Your piece is the left forearm and hand of a toy figure. A child bends the elbow by hand, at least 70° each way from straight, and it must stay where it is put. The hand must also hold and release a hollow 4 g ball.

Measure x outward from the figure's centre plane, and y and z from the elbow axis with the arm hanging. The upper arm ends in a round boss, 8.4 mm across, whose outer face is at x = 33.6. Its wall there is 1.7 mm thick with a 4.4 mm hole. Behind the wall is a 6.5 mm recess with a rubber ring, 4 mm bore and 1 mm thick, which works when squeezed to 0.8 mm. Above the elbow the arm is 6.4 mm wide.

The ball's wall is 1.3 mm thick and has six-sided openings, 9.5 mm across flats. The arm swings past a hip that reaches x = 27.7 and, behind it, a gear cover whose ribs reach x = 28.9. The yearly number is 200,000.

The elbow needs friction and no drive. A 4.2 mm peg goes through the upper arm's hole and is 2.5 mm long: 1.7 mm of wall plus 0.8 mm of squeezed ring. A flanged screw seats on the peg's end, so the squeeze is set by the moulding and not by the worker. The forearm's square top stops against the upper arm at about 76° each way.

In the palm a split collar, 8.6 mm across, enters the ball's opening. Two prongs carry barbs that reach 5.2 mm from its middle, 0.4 mm past the opening's flats. Their backs slope at 45°, so a pull frees the ball. The prongs are short, and their wear over many uses has to be tested.

The piece is injection moulded in ABS, hollow and open toward the body. A slot behind each barb lets the mould form it without a slide. The prongs end at x = 29.3, 1.6 mm clear of the hip but only 0.4 mm clear of the gear cover's ribs.

CAD program (build123d, mm):

```python
"""Forearm left."""

import functools
import math
from build123d import *

WALL = 1.3
DRAFT = 0.8  # degrees
PIN_DRAFT = 0.6  # degrees, on bosses and in wells
SHUT_DRAFT = 3  # degrees, on the edges of openings where the two halves of a mould shut on each other
PILOT_D = 1.6
ARM_PILOT_D = 1.85
FOREARM_L = 23.5


def polar(centre, r, angle):
    return (centre[0] + r * math.cos(math.radians(angle)), centre[1] + r * math.sin(math.radians(angle)))


PEG_D = 4.2
PEG_L = 1.7
RING_BORE = 4
RING_CORD = 1
RING_GAP = 0.8
ELBOW_D = 8.4
ELBOW_X = (29.2, 33.6, 38.8)
ELBOW_BOSS = [(-3.9, 4, 3.6), (4.1, 4, 3.6), (3.8, -2.4, 3), (0, -6.4, 1.6), (-3.6, -2.4, 3)]
FOREARM_X, HAND_X = 31, 34.6  # its inner rim, and the middle of thumb and finger
FOREARM_SIDE = [(-4.6, -2.2), (-5.1, -29, 5), (6.5, -29, 5), (6.5, -19, 9), (4.4, -2.2)]  # its top is square across, and stops the elbow both ways
FOREARM_OUT, FOREARM_SPLAY = 36.5, 8.5  # x of its outer face at the elbow, and degrees that this leans out
PALM, COLLAR_R, PRONG_X, PRONG_ROOT_X = (0.6, -FOREARM_L), (3.05, 4.4), 29.3, 35.8
PALM_X, PALM_TOP = 32.2, -17  # the rim falls back to this seat of the ball, so that the barbs stand behind the ball's wall
WRIST_Z = PALM[1] + 2.8  # the forearm's hollow ends here; below, the collar is joined fully to the hand's wall
BARB_R, BARB_X = 5.2, (30.05, 30.35)  # crest of a barb; its back slopes at 45 degrees, to let the ball go
BARB_SLOT_W, BARB_SLOT_R, BARB_SLOT_X = 3.2, 7.6, 38.3  # the slot behind a barb: width, reach, and where its sides begin to lean
FINGER, FINGER_T = [(-3, -27.5), (-3.5, -36.4, 2), (5.2, -36.4, 2), (4.5, -27.5)], 3.8
THUMB, THUMB_R = ((HAND_X, -4.2, -21.8), (HAND_X, -7, -25.4)), 2.1


def at_x(x):
    return Plane.YZ.offset(x)


def at_y(y):
    return Plane.XZ.offset(-y)


def outline(points, inset=0):
    """A closed line through corners (u, v, radius), drawn inset from them."""
    spots = [Vector(p[0], p[1]) for p in points]
    hand = math.copysign(1, sum(a.cross(b).Z for a, b in zip(spots, spots[1:] + spots[:1])))
    bends = []
    for k, p in enumerate(spots):
        a, b = (p - spots[k - 1]).normalized(), (spots[(k + 1) % len(spots)] - p).normalized()
        q = p + Vector(-a.Y - b.Y, a.X + b.X) * (hand * inset / (1 + a.dot(b)))
        r = max(points[k][2] - math.copysign(1, a.cross(b).Z * hand) * inset, 0.25) if len(points[k]) > 2 else 0
        half = math.acos(min(a.dot(b), 1)) / 2
        bends.append([q - a * r * math.tan(half), q + (b - a).normalized() * (r / math.cos(half) - r), q + b * r * math.tan(half)] if r else [q])
    edges = []
    for corner, following in zip(bends, bends[1:] + bends[:1]):
        edges += [Edge.make_three_point_arc(*corner)] if len(corner) > 1 else []
        edges.append(Edge.make_line(corner[-1], following[0]))
    return Wire(edges)


def rect(u0, u1, v0, v1, *radius):
    return [(u0, v0, *radius), (u1, v0, *radius), (u1, v1, *radius), (u0, v1, *radius)]


def both(points):
    """A half outline and its mirror image about u = 0."""
    return [*points, *((-p[0], *p[1:]) for p in points[::-1] if p[0])]


def lofted(plane, rows, smooth=False):
    """A solid through rows of (height, outline, inset)."""
    return Solid.make_loft([plane(h) * outline(points, inset) for h, points, inset in rows], not smooth)


def rise(length, angle=DRAFT):
    return abs(length) * math.tan(math.radians(angle))


def rounded(solid, plane, radius):
    """The solid with the edges of its face on that plane rounded."""
    return solid.fillet(radius, [e for e in solid.edges() if all(abs(plane.to_local_coords(e @ t).Z) < 1e-4 for t in (0, 0.5, 1))])


def pad(plane, points, start, end, inset=0, draft=DRAFT, edge=0):
    """An outline extruded from start to end, narrowing by the draft; edge rounds its far end."""
    solid = lofted(plane, [(start, points, inset), (end, points, inset + rise(end - start, draft))])
    return rounded(solid, plane(end), edge) if edge else solid


def slab(plane, points, start, end, inset=0):
    return Solid.extrude(Face(plane(start) * outline(points, inset)), plane(end).origin - plane(start).origin)


def post(plane, at, d, start, end, tip=None, edge=0):
    """A round boss or well, d across at its end and wider by the draft at its start; or a cone from d to tip."""
    wide, narrow = (d + 2 * rise(end - start, PIN_DRAFT), d) if tip is None else (d, tip)
    seat = Plane(plane(start).from_local_coords(at), z_dir=plane(end).origin - plane(start).origin)
    solid = Solid.make_cylinder(wide / 2, abs(end - start), seat) if wide == narrow else Solid.make_cone(wide / 2, narrow / 2, abs(end - start), seat)
    return rounded(solid, plane(end), edge) if edge else solid


def bore(plane, at, d, start, end, lead=0):
    """A pin hole from its mouth at start, with a lead-in chamfer."""
    hole = post(plane, at, d, start, end, d)
    return hole.fuse(post(plane, at, d + 2 * lead, start, start + math.copysign(lead, end - start), d)) if lead else hole


def pilot(plane, at, start, end, d=PILOT_D):
    """The drafted hole in which a tapping screw cuts its thread."""
    mouth = d + rise(end - start, PIN_DRAFT)
    return post(plane, at, 2 * d - mouth, start, end).fuse(post(plane, at, mouth + 0.3, start, start + math.copysign(0.25, end - start), mouth - 0.2))


def sector(plane, at, radii, angles, start, end, draft=0):
    """A piece of a ring between two radii and two angles."""
    def ring(t):
        r0, r1 = radii[0] + t, radii[1] - t
        arcs = [[polar(at, r, a) for a in (angles[0] + math.degrees(t / r), sum(angles) / 2, angles[1] - math.degrees(t / r))] for r in (r0, r1)]
        return Wire([Edge.make_three_point_arc(*arcs[0]), Edge.make_line(arcs[0][2], arcs[1][2]), Edge.make_three_point_arc(*arcs[1][::-1]), Edge.make_line(arcs[1][0], arcs[0][0])])
    return Solid.make_loft([plane(start) * ring(0), plane(end) * ring(rise(end - start, draft))], True)


def join(*solids):
    add(list(solids))


def cut(*solids):
    add(list(solids), mode=Mode.SUBTRACT)


FOREARM_FACE = Plane((FOREARM_OUT, 0, 0), z_dir=(1, 0, rise(1, FOREARM_SPLAY)))


def barb_slot(way):
    """In the hollow of the hand its sides and far end lean, since the halves of the mould shut on each other there."""
    rows = []
    for x in (44, BARB_SLOT_X, BARB_X[1]):
        lean = rise(max(BARB_SLOT_X - x, 0), SHUT_DRAFT - PIN_DRAFT)
        half, near, far = BARB_SLOT_W / 2 - lean, PALM[1] + way * (COLLAR_R[1] - 0.45), PALM[1] + way * (BARB_SLOT_R - lean)
        rows.append((x, [(PALM[0] + u, *p) for u, *p in both([(half, near), (half, far, half - 0.15)])], rise(44 - x, PIN_DRAFT)))
    return lofted(at_x, rows)


def prong_slit(way, side):
    """Frees one side of a prong, which tapers like the slot behind it."""
    def slit(x):
        half = BARB_SLOT_W / 2 - 0.1 - rise(BARB_SLOT_X - x, SHUT_DRAFT) - rise(x - 28, PIN_DRAFT)
        return rect(PALM[0] + side * half, PALM[0] + side * 2.5, PALM[1] + way * 1.6, PALM[1] + way * 4.6)
    return lofted(at_x, [(x, slit(x), rise(x - 28, PIN_DRAFT)) for x in (28, PRONG_ROOT_X)])


@functools.cache
def make_forearm_left():
    """Forearm and hand in one; two springy prongs of the collar in the palm grip a six-sided opening of the ball."""
    root, tip = map(Vector, THUMB)
    with BuildPart() as arm:
        join(rounded(lofted(at_x, [(x, FOREARM_SIDE, rise(x - HAND_X)) for x in (FOREARM_X, HAND_X, 44)]).split(FOREARM_FACE, Keep.BOTTOM), FOREARM_FACE, 1.3))
        join(pad(at_x, ELBOW_BOSS, ELBOW_X[1], ELBOW_X[2], edge=0.7), post(at_x, PALM, 8.6, 39.2, 42, 6.6, edge=0.4),
             *(pad(at_x, FINGER, HAND_X, HAND_X + way * FINGER_T / 2, draft=3, edge=1.4) for way in (1, -1)))
        with BuildSketch(Plane((root + tip) / 2, x_dir=tip - root, z_dir=(tip - root).cross(Vector(1, 0, 0)))):  # thumb
            SlotCenterToCenter((tip - root).length, 2 * THUMB_R)
            Rectangle(30, 10, align=(Align.CENTER, Align.MIN), mode=Mode.INTERSECT)
        revolve(axis=Axis(root, tip - root))
        room = pad(at_x, [(y, -4.5 if z > -4 else z, *r) for y, z, *r in FOREARM_SIDE], 30, 44, 1.2) & pad(at_x, rect(-9, 9, WRIST_Z, 0), 30, 44)
        cut(room.split(FOREARM_FACE.offset(-WALL), Keep.BOTTOM), post(at_x, (0, 0), ELBOW_D + 0.4, 29, ELBOW_X[1]))
        cut(slab(at_y, [(28, -4), (FOREARM_X - 0.1, -4), (PALM_X, PALM_TOP), (PALM_X, -31), (28, -31)], -9, 9))
        join(post(at_x, PALM, 2 * COLLAR_R[1], 40, FOREARM_X, 2 * COLLAR_R[1] - 0.24), *(sector(at_x, PALM, (COLLAR_R[0] + 0.1, COLLAR_R[1] - 0.1), (k - w, k + w), FOREARM_X + 0.5, PRONG_X + 0.5 * (w > 30))
                                                                                for k, w in ((0, 42), (90, 18), (180, 42), (270, 18))))
        cut(post(at_x, PALM, 2 * COLLAR_R[0], 28, 39.8))
        for way in (1, -1):  # each barb is moulded through the slot behind it
            cut(barb_slot(way), prong_slit(way, 1), prong_slit(way, -1))
            barb = [(PRONG_X, 3.6), (PRONG_X, 4.4), *((x, BARB_R) for x in BARB_X), (BARB_X[1] + BARB_R - 3.6, 3.6)]
            join(slab(at_y, [(x, PALM[1] + way * r) for x, r in barb], PALM[0] - 1, PALM[0] + 1))
        # Elbow peg: its screw seats on its end and turns with it
        join(bore(at_x, (0, 0), PEG_D, ELBOW_X[1] - PEG_L - RING_GAP, ELBOW_X[1] + 1))
        cut(pilot(at_x, (0, 0), ELBOW_X[1] - PEG_L - RING_GAP, ELBOW_X[2] - 1.2, ARM_PILOT_D))
    return arm.part


def make_friction_ring():
    with BuildPart() as ring:
        Torus((RING_BORE + RING_CORD) / 2, RING_CORD / 2)
    return ring.part


ring = make_friction_ring()

result = make_forearm_left()
```
